- Closes one end of an open slag pan that stands under or beside a plate cutter.
- Datum: middle of the pan, underside of its floor.
- Pan trough: 3 mm mild steel, 770 mm wide outside. It stops 422 mm from the middle. Its side walls end in rims turned 25 mm outward, with their tops at 105 mm.
- Some pans drop 20 mm into a stand with 852 mm of room lengthwise, so below the rim nothing may pass 426 mm from the middle.
- Hot slag and dropped offcuts land in the pan; shovels scrape it.
- Two people lift the empty pan, about 25 kg, by its ends: about 125 N on each.
- 240 a year.

The trough already has its floor and sides, so each end needs only a wall and a rim. One fold in 3 mm S235 gives both. The same steel and thickness as the trough make an even weld, and they stand hot slag and scraping better than thin sheet.

The wall is 770 mm long and covers the trough's cut end. Its outer face lies 425 mm from the middle, which leaves 1 mm to the stand at each end. The rim turns 25 mm outward with its top at 105 mm, level with the sides. It stiffens the long edge and gives hands a hold. Gripped over 100 mm, it bends at only 125 × 25 / (100 × 3² / 6) = 21 MPa. The inside radius is 3 mm, equal to the sheet.

CAD program (CadQuery, mm):

```python
"""Pan end."""

import cadquery as cq

EDGE_BREAK = 0.3  # on the open cut edges of pieces too large to tumble, by hand before coating
TRAY = (850, 770)
TRAY_T = 3
TRAY_RIM = 25
TRAY_DEPTH = 105

x, top = TRAY[0] / 2, TRAY_DEPTH - TRAY_T
r = TRAY_T  # inside radius of the bend

sheet = (
    cq.Workplane("XZ")
    .moveTo(x, 0)
    .vLineTo(top - r)
    .tangentArcPoint((r, r))
    .hLineTo(x + TRAY_RIM)
    .vLineTo(TRAY_DEPTH)
    .hLineTo(x + r)
    .tangentArcPoint((-(r + TRAY_T), -(r + TRAY_T)))
    .vLineTo(0)
    .close()
    .extrude(TRAY[1] / 2, both=True)
)

# Both sides of the cut rim, but not the short edges across the sheet
result = (
    sheet.faces("<Y or >Y or <Z or >X")
    .edges()
    .filter(lambda e: abs(e.Length() - TRAY_T) > 0.001)
    .chamfer(EDGE_BREAK)
)
```
